Design the after length of deck for a 3.5 m robot boat, 30 a year. Datum: the joint with the foredeck, on the centreline, at the top of the plywood frame that the deck lies on. The joint is a filled gap, 3 mm to each side of the datum. A gunwale round the hull's edge is 861 mm wide, ends 1,518 mm aft, and reaches 15 mm down from the frame's top. It is rounded to 6 mm along its upper outer edge and, seen from above, to 38.5 mm at its after corners; the deck must cover and enclose it. A hatch lid, 660 mm wide, lies from 10 to 1,355 mm aft. Its gasket needs a 30 mm seat inside the lid's edge, and a seat across the boat over a bulkhead at 745. Twenty-two M6 lid screws stand 14 mm inside that edge, 19 at the corners. Two stern boxes have M6 screws at 1,445, 85 and 195 mm off centre on both sides, and 16 mm cable ways 170 to port and 110 to starboard. Expect sun, salt and breaking water.

The deck has to shed water, wrap the gunwale and give a flat gasket seat, while the frame below carries the load. That suits a thin formed skin. ASA stands sun and salt, and one mould serves 30 a year. The wall is 4 mm.

The rim turns down 26 mm from the top face, past the gunwale's 15, so the glued edge of the hull is hidden from the weather. It has 5 degrees of draft to leave the mould, and a 10 mm radius along its top edge. At its foot the deck is 874 mm wide, which leaves room for adhesive round the gunwale.

After forming, the openings are routed. Two hatch openings, each 600 mm wide, leave the 30 mm seat all round. Between them a bar of deck 16 mm wide stays over the bulkhead, so that the gasket also parts the two bays. Twenty-six holes of 6.6 mm pass the M6 screws, and two of 16 mm pass the cables.

The model, in build123d:

```python
"""Afterdeck. x to port, y aft from the boat's stem, z up; the brief's datum lies at x 0, y 1975, z 1546."""

import functools
import math
from build123d import *

LENGTH = 3500
BOND = 0.08  # between bonded faces that are pressed together
DECK_Z, DECK_T = 1550, 4
SHEER_Z = DECK_Z - DECK_T - BOND
NOSE_Y, SEAM_Y = 50, 1975
BOW_ARCS = ((170, 45), (700, 18), (1500, 21), (6000, 6))  # radius and angle of the rim, from the nose aft
HALF_BEAM = sum(r * (math.sin(math.radians(sum(a for _, a in BOW_ARCS[:k + 1]))) - math.sin(math.radians(sum(a for _, a in BOW_ARCS[:k])))) for k, (r, _) in enumerate(BOW_ARCS))
RIM_H, RIM_R, RIM_DRAFT, QUARTER_R = 26, 10, 5, 45
FORE_HATCH = ((230, 500), (330, 920), (330, 1222))
MID_HATCH = ((330, 1398), (330, 1965))
AFT_HATCH = ((330, 1985), (330, 3330))
HATCHES = (FORE_HATCH, MID_HATCH, AFT_HATCH)
LID_R = 36
LID_PITCH = 190
SCREW_IN = 14
OPENING_IN = 30
JUNCTION_D = 36
JUNCTIONS = ((0, 400), (200, 1100), (200, 1850), (200, 2090))  # bow, fore, mid and aft module
BOW_LIGHT = (90, 205)
BLOCK_X, BLOCK_Y, BLOCK_PITCH = 365, 945, 140  # junction blocks at the deck edges
BLOCK_WAY_Y = BLOCK_Y + 35  # their leads' way through the deck
PLUG_X = 362
PLUG_YS = (1100, 1145)
DECK_GLAND_Y = 1255
THICK_PLY = 18
JOINT_GAP = 6  # at the deck's seam and between the gunwales: it takes up the hull's scatter and is filled. No lid or fitting bridges it
MAST_Y = 1310
AFT_WALL_Y = 2720
BEAM_W = 16  # deck and frame cross the aft hatch on the aft bulkhead, under a bar of the gasket
FLOOR_YS = (1425, 1815)
LIFT_X = 358
LIFT_T = 4
LIFT_Y = FLOOR_YS[1] - (THICK_PLY + LIFT_T) / 2
LIFT_SLOT = (44, 12)
MAST_D = 70
FOOT_PCD = 124
STAY_LEAN, STAY_TURNS = 41, (-56, -124, 52, 128)  # from upright; from +x round the mast
LUG_T = 4
LUG_BEND = 4
TANG_Z = 2298
TANG_DROP = 12
TANG_EAR = 24
CHAIN_PIN_Z = 24
CHAIN_BOLT_Y = 21
CHAIN_PITCH = 22
STERN_X = 140
STERN_Y = 3420
STERN_PITCH = 110
STERN_WAY_X = 30
STERN_WAY_D = 16
UP = (0, 0, 1)
AFT = (0, 1, 0)
PORT = (1, 0, 0)
CUT = Mode.SUBTRACT
CLEAR = {3: 3.4, 4: 4.5, 5: 5.5, 6: 6.6, 8: 9, 10: 11, 12: 13}


def sin(a):
    return math.sin(math.radians(a))


def cos(a):
    return math.cos(math.radians(a))


def tan(a):
    return math.tan(math.radians(a))


def at(point, z=UP, x=None):
    """A place whose z axis points along z."""
    return Location(Plane(origin=point, z_dir=z, x_dir=x))


def lift(z):
    return Location((0, 0, z))


def ring(pcd, count, first=0, x=0, y=0):
    return [(x + pcd / 2 * cos(first + 360 * k / count), y + pcd / 2 * sin(first + 360 * k / count)) for k in range(count)]


def both(points):
    """Each point to port and to starboard."""
    return [(side * p[0], *p[1:]) for side in (1, -1) for p in points]


def on(points, z, way=UP):
    return [at((x, y, z), way, PORT) for x, y in points]


def outline(points, radius=0):
    """A closed polygon as a sketch, with round corners."""
    with BuildSketch() as sketch:
        with BuildLine():
            Polyline(*points, close=True)
        make_face()
        if radius:
            fillet(sketch.vertices(), radius)
    return sketch.sketch


FOOT_BOLTS = ring(FOOT_PCD, 6, 30, 0, MAST_Y)
TANG_PIN = (MAST_D / 2 + LUG_T / 2 + (LUG_BEND + LUG_T / 2) * (1 - cos(STAY_LEAN)) + TANG_EAR * sin(STAY_LEAN),
            TANG_Z - TANG_DROP - (LUG_BEND + LUG_T / 2) * sin(STAY_LEAN) - TANG_EAR * cos(STAY_LEAN))
STAY_L = (TANG_PIN[1] - DECK_Z - CHAIN_PIN_Z) / cos(STAY_LEAN)
STAY_R = TANG_PIN[0] + STAY_L * sin(STAY_LEAN)
ROUND_MAST = [Location((0, MAST_Y, 0), (0, 0, turn)) for turn in STAY_TURNS]
CHAINPLATES = [place * Location((STAY_R, 0, DECK_Z), (0, 0, 0 if sin(2 * turn) > 0 else 180)) for place, turn in zip(ROUND_MAST, STAY_TURNS)]
CHAIN_BOLTS = [tuple((place * Location((s * CHAIN_PITCH / 2, CHAIN_BOLT_Y, 0))).position)[:2] for place in CHAINPLATES for s in (1, -1)]
BLOCK_BOLTS = both([(BLOCK_X, BLOCK_Y + s * BLOCK_PITCH / 2) for s in (1, -1)])
DECK_PLUGS = both([(PLUG_X, y) for y in PLUG_YS])
DECK_GLANDS = both([(PLUG_X, DECK_GLAND_Y)])
STERN_BOLTS = both([(STERN_X + s * STERN_PITCH / 2, STERN_Y) for s in (1, -1)])
STERN_WAYS = [(side * STERN_X + STERN_WAY_X, STERN_Y) for side in (1, -1)]


def inset(hatch, by):
    """The corners of a hatch, moved inward."""
    points = [Vector(x, y) for x, y in (*hatch, *((-x, y) for x, y in hatch[::-1]))]
    out = []
    for before, point, after in zip(points[-1:] + points, points, points[1:] + points[:1]):
        a, b = (Vector(UP).cross(d).normalized() for d in (point - before, after - point))
        out.append(tuple(point + (a + b) * (by / (1 + a.dot(b))))[:2])
    return out


def field(hatch, by):
    return outline(inset(hatch, by), max(LID_R - by, 8))


def lid_screws(hatch):
    """Screws evenly along each side of a lid, and in its round corners."""
    line, turns = inset(hatch, SCREW_IN), inset(hatch, SCREW_IN + 5)
    out = []
    for a, b, turn in zip(line, line[1:] + line[:1], turns):
        count = math.ceil(math.dist(a, b) / LID_PITCH)
        out += [turn, *((a[0] + (b[0] - a[0]) * k / count, a[1] + (b[1] - a[1]) * k / count) for k in range(1, count))]
    return out


LID_SCREWS = [p for hatch in HATCHES for p in lid_screws(hatch)]
AFT_OPENINGS = ((AFT_HATCH[0], (AFT_HATCH[0][0], AFT_WALL_Y + OPENING_IN - BEAM_W / 2)), ((AFT_HATCH[0][0], AFT_WALL_Y - OPENING_IN + BEAM_W / 2), AFT_HATCH[1]))
OPENINGS = (FORE_HATCH, MID_HATCH, *AFT_OPENINGS)
LIFTS = both([(LIFT_X, LIFT_Y)])
DECK_TEES = LID_SCREWS + CHAIN_BOLTS + BLOCK_BOLTS + STERN_BOLTS
DECK_HOLES = [(CLEAR[8], FOOT_BOLTS), (20.5, DECK_PLUGS), (12, both([(BLOCK_X, BLOCK_WAY_Y)])), (STERN_WAY_D, STERN_WAYS), (16.5, [BOW_LIGHT, *DECK_GLANDS]), (JUNCTION_D + 4, JUNCTIONS[:1])]


def deck_plan(grow, start=None, end=LENGTH):
    """The foot of the rim, grown outward, as a sketch; start cuts off the bow."""
    with BuildSketch() as plan:
        if start:
            with Locations((0, (start + end) / 2)):
                RectangleRounded(2 * (HALF_BEAM + grow), end - start + 2 * grow, QUARTER_R + grow)
        else:
            with BuildLine():
                (nose_r, nose_turn), *flanks = BOW_ARCS
                arc = CenterArc((0, NOSE_Y + nose_r), nose_r + grow, -90 - nose_turn, 2 * nose_turn)
                for radius, turn in flanks:
                    arc = JernArc(arc @ 1, arc % 1, radius + grow, turn)
                    mirror(arc, Plane.YZ)
                x, y = (arc @ 1).X, (arc @ 1).Y
                FilletPolyline((x, y), (x, end + grow), (-x, end + grow), (-x, y), radius=QUARTER_R + grow)
            make_face()
    return plan.sketch


def deck_block(inward, below=0, start=None, end=LENGTH, edge=RIM_R):
    """The deck as a solid with drafted, rounded rim."""
    grow = below * tan(RIM_DRAFT) - inward / cos(RIM_DRAFT)
    with BuildPart() as block:
        extrude(lift(DECK_Z - RIM_H - below) * deck_plan(grow, start, end), RIM_H + below - inward, dir=UP)
        draft(block.faces().sort_by(Axis.Z)[1:-1], Plane.XY.offset(DECK_Z - RIM_H - below), RIM_DRAFT)
        fillet(block.edges().group_by(Axis.Z)[-1], edge - inward)
    return block.part


@functools.cache
def whole_deck():
    with BuildPart() as deck:
        add(deck_block(0))
        add(deck_block(DECK_T, below=2), mode=CUT)
        for opening in OPENINGS:
            extrude(lift(SHEER_Z) * field(opening, OPENING_IN), DECK_T + 1, both=True, mode=CUT)
        with BuildSketch(Plane.XY.offset(SHEER_Z)):
            with Locations(*LIFTS):
                SlotOverall(*LIFT_SLOT)
        extrude(amount=DECK_T + 1, both=True, mode=CUT)
        for d, points in [(CLEAR[6], DECK_TEES), *DECK_HOLES]:
            with Locations(*on(points, DECK_Z)):
                Hole(d / 2, DECK_T + 1)
    return deck.part


whole = whole_deck()
way = AFT
joint = SEAM_Y

with BuildPart() as part:
    add(whole)
    split(bisect_by=Plane(Vector(0, joint) + Vector(way) * (JOINT_GAP / 2), z_dir=way))

result = part.part
```
